In the middle of a pallet lift, an M8 cap screw joins the 480 mm long table to its cylinder, and its head, 13 mm across and 8 mm high, stands on the table's top at the centre. A packing has to bridge that head and carry a 21 mm thick pad whose top must come 29 mm above the table, between side blocks whose inner faces are 92 mm apart; two M6 screws pass down through everything on the centreline, 220 mm either side of the centre. Up to 400 N may press on the pad, and 40 packings are needed a year.

With the pad 21 mm thick and the stack 29 mm high, 8 mm is left for this piece. That is also the height of the screw's head, so the head ends level with the strip's top and the pad above needs no recess. A 15 mm hole at the centre leaves 1 mm around the head.

The strip is 91 mm wide, 0.5 mm clear of the block on each side, and as long as the table, so the pad is carried all the way along.

It is sawn from 6061-T6 flat bar. At this size it weighs 0.94 kg; steel would put about 2.7 kg on the lift, and the pressure, under 0.01 MPa, doesn't call for it. The two 6.6 mm holes for the M6 screws are made in a jig.

CAD program (FreeCAD, mm):

```python
"""Lift strip."""

import FreeCAD as App
import Part
from FreeCAD import Vector

CLEAR = {3: 3.4, 4: 4.5, 5: 5.5, 6: 6.6, 8: 9, 10: 11}
LIFT_W = 200
LIFT_L = 480
RISER_W = 54
STRIP_T = 8
LIFT_SCREW_Y = 220

width = LIFT_W - 2 * RISER_W - 1

strip = Part.makeBox(width, LIFT_L, STRIP_T, Vector(-width / 2, -LIFT_L / 2, 0))
for y in (-LIFT_SCREW_Y, LIFT_SCREW_Y):
    strip = strip.cut(Part.makeCylinder(CLEAR[6] / 2, STRIP_T, Vector(0, y, 0)))
strip = strip.cut(Part.makeCylinder(15 / 2, STRIP_T))  # room for the M8 cap screw's head

result = strip
Part.show(result)
```
